The lid of a mower's electrical box hangs on two hinges that also stop it at 130 degrees, and both the lid and the wall are only 1.5 mm soft steel sheet. Behind each half of a hinge, something must take its two M4 screws, 30 mm apart, and spread the stop's load into the sheet; a hand pressing with 50 N on the open lid's edge, 185 mm from the axis, puts 4.6 N m on each hinge, whose leaves are 46 mm wide. From the midpoint between the screws there is 75 mm of room lengthwise to the next fitting and 9.6 mm crosswise to the lid's seal. The box stands outdoors but this side of the sheet stays dry, and a year's need is 2,000.

Nuts alone would leave the load on the leaf's 46 mm of sheet: 4,600 / 46 = 100 N mm per mm, and 6 × 100 / 1.5² = 267 MPa, where soft sheet may yield. Spread over 140 mm the same moment gives 88 MPa. So the piece is a strip 140 mm long, which stops 5 mm short of the next fitting.

It is 16 mm wide and so clears the seal by 1.6 mm. I cut it by laser from 4 mm S235 and weld it to the back of the sheet, where it cannot turn or drop when the hinge is changed.

The thickness also gives the M4 threads nearly six turns, so no separate nuts are needed. Being symmetrical, one plate serves the wall and the lid, left and right.

CAD program (OpenSCAD, mm):

```openscad
// Hinge plate. Welded behind each half of a hinge: it takes the screws, and spreads the load of the stop into the sheet.

$fn = 96;

SIDES = [-1, 1];
PLATE_T = 4;
HINGE_SCREW_Y = 15;
HINGE_PLATE = [140, 16];
CORNER_R = 3;
SCREW_D = 4;
eps = 0.01;

// Round holes through the plate.
module holes(d, places) {
    for (p = places)
        translate([p[0], p[1], -eps])
            cylinder(d = d, h = PLATE_T + 2 * eps);
}

module plate() {
    difference() {
        linear_extrude(PLATE_T)
            offset(r = CORNER_R)
                square([HINGE_PLATE[0] - 2 * CORNER_R, HINGE_PLATE[1] - 2 * CORNER_R], center = true);
        holes(SCREW_D, [for (s = SIDES) [s * HINGE_SCREW_Y, 0]]);
    }
}

plate();
```
